Design the clockwise propeller (seen from above) for a 38 g toy quadcopter that beginners fly indoors. Two per craft, 400,000 a year.

Zero height is the top of the drive spindle.
- Spindle: D-section, 3.6 diameter with a flat 1.4 from the axis, growing 0.01 per side for each mm downward.
- Fixing: one 1.4 x 4 pan-head screw, head 2.7 x 1.15, into a hole 3.65 deep in the spindle. The owner changes propellers with a small screwdriver.
- Below: gear cover and arm reach -6.7 at most; the rotor floats 0.2 up or down.
- Above: upside down, the craft rests on points at +3.7. Nothing here may touch the floor.
- Around: at the height of the blade tips, a guard's spokes start at radius 38.5 and its rim at 40.7; the next rotor axis is 82 away.
- Duty: about 16 g of lift at 11,500 rpm, for no more than 1.5 mN m at 12,000 rpm.
- It will strike furniture and fingers, so no sharp edges.

Polypropylene bends on impact where a stiffer plastic would chip, and it is light. Injection moulding forms the twisted blades, hub and socket together.

**Blades.** Three blades reach 33.6 mm, which leaves 4.9 mm to the guard's spokes, 7.1 mm to its rim and 14.8 mm to the next propeller of this size. The straight edge leads and stands higher. The blade angle falls from about 21° at 9 mm radius to 12° at the tip, because the outer parts move faster. The chord is widest, near 9.5 mm seen from above, at a quarter of the radius, and narrows to 5 mm. Edges are at least 0.5 mm thick and the tip corners have a 1.2 mm radius, for fingers. Rounding in plan alone would leave the upper and lower corners of every blade edge with no radius at all, and miss the call for no sharp edges. So they are rounded to 0.2 mm, all round each blade, which is about the most that an edge this thin can take. Lift and torque are to be tested.

**Hub.** It is 5.6 mm across and runs from -6.4 to +2.1, clear of the cover and of the floor when upturned. The D-shaped socket has 0.1 mm of play on the diameter and a flared mouth. The flat takes the torque. The screw clamps a 0.9 mm web, with its head sunk in a 3.1 mm counterbore, and 3.1 mm of thread enters the spindle.

The model, in CadQuery:

```python
"""Propeller CW. The spindle's top, zero height in the brief, is at z = 29.9 here."""

import math
import cadquery as cq

RIB_DRAFT = 0.6
SPINDLE_D, SPINDLE_FLAT, SPINDLE_TOP = 3.6, 1.4, 29.9
LEAD_IN = 0.3
PROP_R = 33.6
HUB_D, HUB_TOP, HUB_WAIST, HUB_BOTTOM, HUB_WEB = 5.6, 32, 30.4, 23.5, 0.9
HUB_PLAY = 0.1
BLADE_LEAD = [(1.5, -1.5), (17, -2.8), (PROP_R - 0.2, -2.4)]
BLADE_TRAIL = [(PROP_R - 0.2, 2.6), (8.5, 7.3), (1.5, 0.6)]
BLADE_TIP_R = 1.2
BLADE = [
    (1, -2.2, 31.1, 9.0, 25.9, 0.7, 1.15),
    (9, -2.7, 31.1, 7.6, 27.1, 0.6, 1.0),
    (17, -3.0, 31.1, 6.0, 28.2, 0.5, 0.9),
    (25, -3.0, 31.0, 4.5, 29.1, 0.4, 0.8),
    (34.5, -2.7, 30.9, 2.8, 29.8, 0.25, 0.75),
]
BLADE_EDGE, BLADE_ROUND = 0.5, 0.2  # thickness of the edge, and the radius of its upper and lower corners
CLEAR_D = 1.6
COUNTERBORE_D = 3.1


def slope(degrees):
    return math.tan(math.radians(degrees))


def spindle_outline(z, play=0):
    """The D of the gear's spindle, which drives the propeller; it widens downward by its draft."""
    play += 2 * (SPINDLE_TOP - z) * slope(RIB_DRAFT)
    radius, flat = (SPINDLE_D + play) / 2, SPINDLE_FLAT + play / 2
    half = math.sqrt(radius**2 - flat**2)
    return (
        cq.Workplane("XY", origin=(0, 0, z))
        .moveTo(flat, half)
        .threePointArc((-radius, 0), (flat, -half))
        .close()
        .val()
    )


def blade_section(x, lead_y, lead_z, trail_y, trail_z, camber, thickness):
    """A cambered section, thickest in the middle."""
    mid_y, mid_z, edge = (lead_y + trail_y) / 2, (lead_z + trail_z) / 2 + camber, BLADE_EDGE / 2
    return (
        cq.Workplane("YZ", origin=(x, 0, 0))
        .moveTo(lead_y, lead_z + edge)
        .threePointArc((mid_y, mid_z + thickness / 2), (trail_y, trail_z + edge))
        .lineTo(trail_y, trail_z - edge)
        .threePointArc((mid_y, mid_z - thickness / 2), (lead_y, lead_z - edge))
        .close()
        .val()
    )


def blade_sheet():
    """The twisted, cambered sheet that a blade is cut from."""
    return cq.Workplane(obj=cq.Solid.makeLoft([blade_section(*row) for row in BLADE]))


def blade_plan():
    """One clockwise blade seen from above."""
    outline = (
        cq.Workplane("XY")
        .moveTo(*BLADE_LEAD[0])
        .threePointArc(BLADE_LEAD[1], BLADE_LEAD[2])
        .threePointArc((PROP_R, 0), BLADE_TRAIL[0])
        .lineTo(*BLADE_TRAIL[1])
        .lineTo(*BLADE_TRAIL[2])
        .close()
        .val()
    )
    corners = cq.selectors.BoxSelector((HUB_D, -PROP_R, -1), (PROP_R, PROP_R, 1))
    return cq.Sketch().face(outline).vertices(corners).fillet(BLADE_TIP_R)


blade = blade_sheet().intersect(cq.Workplane("XY").placeSketch(blade_plan()).extrude(HUB_TOP + 1))
# round the upper and lower corners, for fingers; the root's end is buried in the hub and stays square
blade = (
    blade.edges()
    .filter(lambda e: e.geomType() == "BSPLINE" and e.Center().x > HUB_D / 2)
    .fillet(BLADE_ROUND)
)

r = HUB_D / 2
propeller = (
    cq.Workplane("XZ")
    .moveTo(0, HUB_BOTTOM)
    .lineTo(r - 0.1, HUB_BOTTOM)
    .lineTo(r, HUB_WAIST)
    .lineTo(r - 0.05, HUB_TOP)
    .lineTo(0, HUB_TOP)
    .close()
    .revolve(360, (0, 0), (0, 1))
    .edges(">Z")
    .fillet(0.4)
)
for i in range(3):
    propeller = propeller.union(blade.rotate((0, 0, 0), (0, 0, 1), 120 * i))

# D bore for the spindle
bore = cq.Solid.makeLoft(
    [
        spindle_outline(HUB_BOTTOM, HUB_PLAY + LEAD_IN),
        spindle_outline(HUB_BOTTOM + LEAD_IN, HUB_PLAY),
        spindle_outline(SPINDLE_TOP, HUB_PLAY),
    ],
    True,
)
propeller = (
    propeller.cut(cq.Workplane(obj=bore))
    .faces(">Z")
    .workplane(origin=(0, 0, HUB_TOP))
    .cboreHole(CLEAR_D, COUNTERBORE_D, HUB_TOP - SPINDLE_TOP - HUB_WEB, HUB_TOP - SPINDLE_TOP)
)

result = propeller
```
